A 110 g quadcopter stands on four feet, one under each motor, on floors that it mustn't scratch or slide on. Each foot fits the hard plastic cup below its motor. Heights are from the ground.

- Cup: flat underside 8.5 mm across at 1.8 mm, floor 1.1 mm thick, with a central 2.8 mm hole.
- On the cup's outer side, more hard plastic reaches 7 mm from the hole's centre, also at 1.8 mm.
- The motor's leads cross above the hole at 4.1 mm; stay below them.
- Load: 0.27 N standing, 13.5 N in a flat 1 m drop.
- Fitted by hand, without glue, and replaceable.
- Used on grass and indoor floors.
- 240,000 a year.

Grip and a push-in fit both call for something soft, so the foot is moulded in thermoplastic elastomer as one round piece. A barb 3.3 mm across squeezes through the 2.8 mm hole and opens again above the floor, with 0.25 mm of hold all round. The stem is as long as the floor is thick, so the foot sits without slack. The barb's cone ends at 3.7 mm, 0.4 mm under the leads.

Below the cup a 7.6 mm dome meets the ground on a 5.6 mm radius, so it bears evenly when the craft lands tilted, up to some 15° outward. Beyond that the hard plastic beside the cup touches the floor instead and can scratch it; to cover that plastic, the dome must grow to 15 mm across at the same height, on a 19.5 mm radius. The dome never touches with its full area of 45 mm²: at 60 Shore A, with a modulus of about 4 N/mm², 13.5 N flattens some 15 mm² of it. That makes about 0.9 N/mm², which the elastomer still bears. With so little height the foot protects the floor more than the craft. The mould parts at the rim, and the barb is soft enough to pull out of its cavity.

The part in build123d (millimetres):

```python
"""Foot."""

from build123d import *

POD_FOOT = 1.8
CUP_FLOOR = 2.9
FOOT_D, FOOT_STEM, FOOT_BARB = 7.6, 2.8, 3.3

with BuildPart() as foot:
    with BuildSketch(Plane.XZ):
        with BuildLine():
            RadiusArc((0, 0), (FOOT_D / 2, POD_FOOT - 0.3), -5.6)
            Polyline((FOOT_D / 2, POD_FOOT - 0.3), (FOOT_D / 2, POD_FOOT), (FOOT_STEM / 2, POD_FOOT), (FOOT_STEM / 2, CUP_FLOOR), (FOOT_BARB / 2, CUP_FLOOR),
                     (FOOT_BARB / 2, CUP_FLOOR + 0.25), (FOOT_STEM / 2 - 0.3, CUP_FLOOR + 0.8), (0, CUP_FLOOR + 0.8), (0, 0))
        make_face()
    revolve(axis=Axis.Z)

result = foot.part
```
